Design the clamping head of a honing guide. Two jaws on a lead screw grip a blade, 3 to 38 mm wide, against its underside. All sizes are from the screw's axis at mid-width, y back along the blade, z up.

- The blade's back lies at z = -4.
- Jaws: bodies 10.6 mm wide along y, fingers below z = -4.4; outer faces travel to x = ±33.
- Screw: Ø8.96 journals at both ends, with shoulders at x = ±39.4; they are on a knob and an end cap, fitted from outside once the screw is in. The screw itself is 82 mm long and goes in with the jaws on it; its last 16.5 mm is Ø5.
- Guide rod: Ø3.175, at z = 13.3, held fast.
- Base: a pad sloping 30°, rising to the back, through y 31.1, z 21.2. An M6 stud stands there in a Ø10 boss, 3.1 high, with an 11 mm tail behind. Two vee ribs lie 5.5 mm either side, with 28° flanks, 11.5 wide, their crests rounded to a 1.5 mm radius.
- The head locks in three places, 11 mm apart.
- Gauge dovetail in front: face at y = -12, centre z = 2.8, 6.4 high, 1.8 deep, 60°.
- 50 N hand load, slurry, 8,000 a year.

Beam, rear wall, cheeks and a sloping tongue in one piece keep the blade's seat and the locating grooves in a fixed relation. It is die cast in zinc alloy and powder coated.

The blade rests on the undersides of beam and rear wall, about 20 mm from front to back, and the jaws run between them. The cheeks are 6.3 mm thick at the screw and reamed in line to 9 mm. That also lets the 5 mm shank enter aslant, as the loaded screw is too long to go in straight. The rod passes through 3.2 mm holes and is locked by an M3 set screw in each cheek.

Under the 5 mm tongue, four grooves take the two ribs in any neighbouring pair, which gives the three places. The tongue clears the pad by 0.25 mm, so only flanks bear. A slot 28.8 mm long lets the stud travel 11.4 mm each way and stops the head.

The dovetail is milled after casting, because the gauge needs true flanks.

The model, in CadQuery:

```python
"""Head."""

from math import acos, atan2, cos, degrees, hypot, pi, radians, sin, sqrt, tan
import cadquery as cq

SLOPE = 30  # of the pad against the blade
SCREW_BACK, SCREW_UP = -2, 31.5
PAD_BACK, PAD_UP = 35.5, 34.3
STEP, OVERRUN = 11, 0.4  # from one angle range to the next, and the slot's room beyond the last
DRAFT, STEEP, EDGE = 1.5, 3, 0.7  # draft of deep and of low walls; edge radius
RIB_W = 11.5
RIB_FLANK = 28
CREST_R = 1.5
BOSS_D, BOSS_H = 10, 3.1
CHEEK_IN, CHEEK_OUT, CHEEK_TOP, CHEEK_R = 33, 39.3, 37.8, 6.7
BEAM_HALF, BEAM_IN, BEAM_OUT, BEAM_TOP = 36, 5.8, 10.2, 7.5
SEAT = -4  # the faces that the blade's back lies on
RAIL_L, RAIL_W, RAIL_END, RAIL_H, RAIL_Z = 64.5, 6.4, 4.2, 1.8, 2.8
DOVETAIL = 60
GROOVE_L, GROOVE_R = 51.5, 1.5
FACET_Z, FACET = 0.4, (0.22, -1, 0.26)  # at the beam's upper corners: where it starts, and how it faces
TONGUE_HALF, TONGUE_TIP, TONGUE_END = 24.5, 12.5, 23
TONGUE_T, TONGUE_ROOT = 5, -25
TONGUE_GAP = 0.25  # over the pad, so that only the ribs' flanks bear
LABEL_AT, LABEL_W, LABEL_L = 9, 4.5, 28
ROD_Z = 13.3
ROD_HOLE = 3.2
CROWN, CROWN_ENDS = 4.6, (4, -3.4)  # a cheek's top over the rod
NIPPLE = (3.3, 2, 2)  # the boss on it, half sunk; a cone, so that it draws
JOURNAL = 9  # wide enough to take the lead screw aslant
STUD = 6
SET = 3
S, C = sin(radians(SLOPE)), cos(radians(SLOPE))
RIB_H = RIB_W / 2 * tan(radians(RIB_FLANK))  # to where the flanks would meet
WEB = BOSS_H + 0.2 - TONGUE_GAP
LEVEL = cq.Location((0, 0, 0), (1, 0, 0), SLOPE)
TONGUE = LEVEL * cq.Location((0, PAD_BACK - SCREW_BACK, PAD_UP + TONGUE_GAP - SCREW_UP))  # the tongue's underside, at the stud's axis
ROD_TOP = cq.Location((0, 0, ROD_Z)) * LEVEL
ROD_SCREW = (CHEEK_IN + CHEEK_TOP) / 2 + 0.3


def side(place, back, up=0):
    """(y, z) of the point so far back and up from a place."""
    return (place * cq.Location((0, back, up))).toTuple()[0][1:]


def height(place, y, up=0):
    """z at y of the sloping plane that lies so far above a place."""
    y0, z0 = side(place, 0, up)
    return z0 + (y - y0) * S / C


def slant(depth):
    """What the draft comes to over a depth."""
    return abs(depth) * tan(radians(DRAFT))


def wrap(start, end, r):
    """Start, middle and end of the arc that tangents from two points wrap anticlockwise round a circle at the origin."""
    a, b = (atan2(z, y) + s * acos(r / hypot(y, z)) for s, (y, z) in ((1, start), (-1, end)))
    b = a + (b - a) % (2 * pi)
    return [(r * cos(t), r * sin(t)) for t in (a, (a + b) / 2, b)]


def sharp(body):
    """The edges at which faces meet at more than 25 degrees."""
    found = []
    faces = [(face, face.Edges()) for face in body.faces().vals()]
    for edge in body.edges().vals():
        middle = edge.positionAt(0.5)
        n = [face.normalAt(middle) for face, rim in faces if any(edge.isSame(e) for e in rim)]
        if degrees(n[0].getAngle(n[-1])) > 25:
            found.append(edge)
    return found


WALL_BACK = BEAM_OUT + slant(height(TONGUE, BEAM_OUT))
ARMPIT = (WALL_BACK, height(TONGUE, WALL_BACK))


def grooves(half):
    """Four vee grooves under the tongue, with rounded teeth between them; the pad's two ribs lie in any two neighbours."""
    zigzag = [(k * STEP / 2, RIB_H - TONGUE_GAP - (0 if k % 2 else STEP / 2 * tan(radians(RIB_FLANK)))) for k in range(-3, 4)]
    end = 1.5 * STEP + RIB_W / 2
    room = (
        cq.Workplane("YZ")
        .polyline([(-end, -TONGUE_GAP), *zigzag, (end, -TONGUE_GAP)])
        .close()
        .extrude(half, both=True)
    )
    room = room.edges("|X").filter(lambda e: e.Center().z < 0 and abs(e.Center().y) < 1.5 * STEP).fillet(CREST_R)
    room = room.edges("|X and >Z").fillet(0.4)
    return room.val().moved(TONGUE)


def slot(*ends):
    """A drafted slot along the tongue, between two outlines (up, middle, length, width)."""
    outlines = [
        cq.Workplane(cq.Plane(TONGUE * cq.Location((0, middle, up)))).slot2D(length, width, 90).val()
        for up, middle, length, width in ends
    ]
    return cq.Solid.makeLoft(outlines)


def channel():
    """Room for the boss under the tongue; it runs out at the back."""
    return slot((0, STEP - 1, 5 * STEP + 1, BOSS_D + 0.8), (WEB, STEP, 5 * STEP - 0.5, BOSS_D + 0.5))


as_cast = False

shoulder = (BEAM_OUT, height(TONGUE, BEAM_OUT, TONGUE_T))
back = [(BEAM_OUT - slant(SEAT), SEAT), ARMPIT, shoulder]

# cheek
corners = [*back, *[side(ROD_TOP, end, CROWN) for end in CROWN_ENDS]]
belly = wrap(corners[-1], corners[0], CHEEK_R)
flanks = (
    cq.Workplane("XZ")
    .polyline([
        (CHEEK_IN, 0), (CHEEK_IN + slant(8), -8), (CHEEK_OUT, -8),
        (CHEEK_OUT, CHEEK_R), (CHEEK_TOP, 20), (CHEEK_IN + slant(20), 20),
    ])
    .close()
    .extrude(15, both=True)
)
cheek = (
    cq.Workplane("YZ")
    .polyline([*corners, belly[0]])
    .threePointArc(belly[1], belly[2])
    .close()
    .extrude(CHEEK_OUT + 1)
    .intersect(flanks)
)
cheek = cheek.newObject(sharp(cheek)).fillet(EDGE)
nipple = cq.Solid.makeCone(*NIPPLE, pnt=cq.Vector(0, 0, -NIPPLE[2] / 2))
nipple = nipple.moved(ROD_TOP * cq.Location((ROD_SCREW, 0, CROWN)))
cheek = cheek.union(cq.Workplane(obj=nipple).intersect(flanks))

# beam
ends = [(BEAM_HALF - slant(z), z) for z in (SEAT, 0, BEAM_TOP)]
beam = (
    cq.Workplane("YZ")
    .polyline([
        (-BEAM_OUT, SEAT), (-BEAM_IN - slant(SEAT), SEAT), (-BEAM_IN, 0),
        (-BEAM_IN - slant(BEAM_TOP), BEAM_TOP), (-BEAM_OUT, BEAM_TOP),
    ])
    .close()
    .extrude(BEAM_HALF + 1, both=True)
    .intersect(cq.Workplane("XZ").polyline([*ends, *[(-x, z) for x, z in ends[::-1]]]).close().extrude(15))
    .edges("|Y and >Z").fillet(1.5)
    .faces("<Y").edges().fillet(EDGE)
)
for s in (1, -1):
    facet = cq.Plane((s * BEAM_HALF, -BEAM_OUT, FACET_Z), (1, s * FACET[0], 0), (s * FACET[0], *FACET[1:]))
    beam = beam.cut(cq.Workplane(facet).rect(60, 60).extrude(20))

# rail
straight = RAIL_L / 2 - 8
drop = (RAIL_W - RAIL_END) / 2
taper_r = (8**2 + drop**2) / (2 * drop)
mid_x, mid_y = straight + 4, RAIL_W / 2 - taper_r + sqrt(taper_r**2 - 4**2)
outline = (
    cq.Workplane()
    .moveTo(-straight, -RAIL_W / 2)
    .lineTo(straight, -RAIL_W / 2)
    .threePointArc((mid_x, -mid_y), (RAIL_L / 2, -RAIL_END / 2))
    .lineTo(RAIL_L / 2, RAIL_END / 2)
    .threePointArc((mid_x, mid_y), (straight, RAIL_W / 2))
    .lineTo(-straight, RAIL_W / 2)
    .threePointArc((-mid_x, mid_y), (-RAIL_L / 2, RAIL_END / 2))
    .lineTo(-RAIL_L / 2, -RAIL_END / 2)
    .threePointArc((-mid_x, -mid_y), (-straight, -RAIL_W / 2))
    .close()
    .val()
)
face = cq.Sketch().face(outline).vertices("<X or >X").fillet(1.2).reset()
rail = (
    cq.Workplane(cq.Plane((0, -BEAM_OUT - RAIL_H, RAIL_Z), (1, 0, 0), (0, 1, 0)))
    .placeSketch(face)
    .extrude(RAIL_H + 1.5, taper=-STEEP)
    .faces("<Y").edges().fillet(0.3)
)

# tongue
edge = [(TONGUE_HALF, TONGUE_ROOT), (TONGUE_HALF, 0), (TONGUE_TIP, TONGUE_END)]
plan = (
    cq.Sketch()
    .polygon([*edge, *[(-x, y) for x, y in edge[::-1]], edge[0]])
    .vertices(cq.selectors.BoxSelector((-TONGUE_HALF - 1, -1, -1), (TONGUE_HALF + 1, 1, 1)))
    .fillet(15)
    .reset()
    .vertices(">Y")
    .fillet(3)
    .reset()
)
tongue = cq.Workplane().placeSketch(plan).extrude(TONGUE_T, taper=STEEP).faces(">Z").edges().fillet(EDGE)

# head
head = cheek.union(cheek.mirror("YZ")).union(beam).union(rail)
groove_end, m = GROOVE_L / 2 - GROOVE_R, GROOVE_R * sqrt(0.5)
groove = (
    cq.Workplane("XY", origin=(0, -BEAM_OUT - RAIL_H - 0.2, RAIL_Z))
    .moveTo(-GROOVE_L / 2, 0)
    .threePointArc((-groove_end - m, -m), (-groove_end, -GROOVE_R))
    .lineTo(groove_end, -GROOVE_R)
    .threePointArc((groove_end + m, -m), (GROOVE_L / 2, 0))
    .close()
    .revolve(360, (0, 0, 0), (1, 0, 0))
)
head = head.cut(groove)
# rear wall and tongue
front = BEAM_IN + slant(height(TONGUE, BEAM_IN, TONGUE_T))
wall = (
    cq.Workplane("YZ")
    .polyline([*back, (front, height(TONGUE, front, TONGUE_T)), (BEAM_IN, 0), (BEAM_IN + slant(SEAT), SEAT)])
    .close()
    .extrude(CHEEK_IN + 2, both=True)
)
head = head.union(wall).union(tongue.val().moved(TONGUE))
gate = cq.Workplane("XZ", origin=(0, side(TONGUE, TONGUE_END, 1.2)[0], 0)).rect(200, 200).extrude(-10)
head = head.cut(gate)  # a land for the gate
head = head.edges("|X").edges(cq.selectors.NearestToPointSelector((0, *ARMPIT))).fillet(1)
# four grooves for the pad's two ribs give three ranges
head = head.cut(grooves(TONGUE_HALF + 1))
# a channel for the boss and a slot for the stud
length = 2 * (STEP + OVERRUN) + STUD
head = head.cut(channel()).cut(slot((WEB, 0, length, STUD + 0.4), (TONGUE_T, 0.7, length + 1.6, STUD + 0.6)))
label = (  # recess for the range label
    cq.Workplane(cq.Plane(TONGUE * cq.Location((LABEL_AT, 0, TONGUE_T), (1, 0, 0), 180)))
    .placeSketch(cq.Sketch().rect(LABEL_W, LABEL_L).vertices().fillet(1).reset())
    .extrude(0.3, taper=35)
)
head = head.cut(label)
if not as_cast:
    under = [(0, 3), (0, -RAIL_H / tan(radians(DOVETAIL))), (RAIL_H, 0), (RAIL_H, 3)]
    for s in (1, -1):
        head = head.cut(
            cq.Workplane("YZ")
            .polyline([(-BEAM_OUT - out, RAIL_Z + s * (RAIL_W / 2 + off)) for out, off in under])
            .close()
            .extrude(BEAM_HALF + 1, both=True)
        )
    for z, d in ((0, JOURNAL), (ROD_Z, ROD_HOLE)):
        head = head.cut(cq.Workplane("YZ", origin=(0, 0, z)).circle(d / 2).extrude(1.5 * CHEEK_OUT, both=True))
    head = head.cut(
        cq.Workplane(cq.Plane(ROD_TOP))
        .pushPoints([(s * ROD_SCREW, 0) for s in (1, -1)])
        .circle(SET / 2)
        .extrude(2 * CROWN)
    )

result = head
```
